Under a robot's elbow, a 1.7 kg servo motor hangs shaft up and drives a gear 39 mm away; something must carry it, fix that distance and close the greased gear room. With the motor's axis as origin and the gear at (0, 39), the room's opening has radii of 17 mm round the motor and 31 mm round the gear. The housing has M5 threads at (-31, 57), (27, 63), (-19, -39) and (19, -39), pressed 4 mm dowels at (-29, -12) and (29, -12), and a flat seat from x -38 to 41 and y -51 to 73, less the corner beyond a line from (-38, 65) to (-9, 73). The motor has a 60 mm square flange, a 50 mm pilot 3 mm high and four M4 screws on a 70 mm circle at 45 degrees; peak torque is under 4 N m, spray reaches the outside, and the yearly number is 500.

Gear distance decides this part, so the motor's pilot bore and both dowel features are milled in the same plate. One dowel has a reamed hole. The other has a 5 mm slot that points to it, so the plate is clocked without being forced.

The load is small: the motor's weight is 17 N. Six millimetres of 6061 hold it, give the M4 screws thread through the full thickness, and let the pilot sink in completely.

The outline is 73 × 119 mm and follows the seat, with its cut corner. It covers the gear opening, but only by 2 mm at the edge beyond the gear. That is too narrow for a gasket, so the joint relies on liquid sealant and a clean flat face. The pilot bore and the two M4 threads nearest the gear also open into the greased room, so sealant goes on the motor's flange too, and locking compound on its screws to seal their threads. The four M5 screws go in from below, outside the motor's flange. The plate is painted against spray.

CAD program (CadQuery, mm):

```python
"""Motor plate, drawn where it sits in the elbow: the motor's axis is at x 135, y -8; the motor bears on the face at z 44, the housing on that at z 50."""

import cadquery as cq

FREE = 0.01  # play of a dowel across its slot
LEAD_IN = 0.5
CLEARANCE = {3: 3.4, 4: 4.5, 5: 5.5, 6: 6.6, 8: 9, 10: 11, 16: 18}
DOWEL_D = 4
DOWEL_SLOT = 5  # length of the slot for a dowel that only clocks a piece

MOTOR_60_CIRCLE, MOTOR_60_SCREW, MOTOR_60_PILOT = 70, 4, 50

CASE_BOTTOM = 50
MOTOR_4_AT, MOTOR_4_FACE = (135, -8), 44
MOTOR_PLATE_SCREWS = [(104, 49), (162, 55), (116, -47), (154, -47)]
MOTOR_PLATE = [(98, -55, 6), (171, -55, 6), (171, 64, 6), (126, 64, 20), (98, 56, 7)]  # x, y, corner radius
MOTOR_PLATE_DOWELS = [(106, -20), (164, -20)]

thick = CASE_BOTTOM - MOTOR_4_FACE

part = (
    cq.Workplane("XY", origin=(0, 0, MOTOR_4_FACE))
    .polyline([(x, y) for x, y, _ in MOTOR_PLATE])
    .close()
    .extrude(thick)
)
for x, y, radius in MOTOR_PLATE:
    corner = cq.selectors.NearestToPointSelector((x, y, MOTOR_4_FACE + thick / 2))
    part = part.edges(corner).fillet(radius)

# motor pilot and motor screws
part = (
    part.copyWorkplane(cq.Workplane("XY", origin=(*MOTOR_4_AT, CASE_BOTTOM)))
    .pushPoints([(0, 0)])
    .hole(MOTOR_60_PILOT)
    .polarArray(MOTOR_60_CIRCLE / 2, 45, 360, 4)
    .hole(MOTOR_60_SCREW)
)

# screw holes, dowel and dowel slot: the first dowel locates, the second clocks
part = (
    part.copyWorkplane(cq.Workplane("XY", origin=(0, 0, CASE_BOTTOM)))
    .pushPoints(MOTOR_PLATE_SCREWS)
    .hole(CLEARANCE[5])
    .pushPoints(MOTOR_PLATE_DOWELS[:1])
    .hole(DOWEL_D)
    .pushPoints(MOTOR_PLATE_DOWELS[1:])
    .slot2D(DOWEL_SLOT + FREE, DOWEL_D + FREE)
    .cutThruAll()
)

# lead-in of the motor pilot
part = (
    part.faces("<Z")
    .edges("%CIRCLE")
    .edges(cq.selectors.RadiusNthSelector(-1))
    .chamfer(LEAD_IN)
)

result = part
```
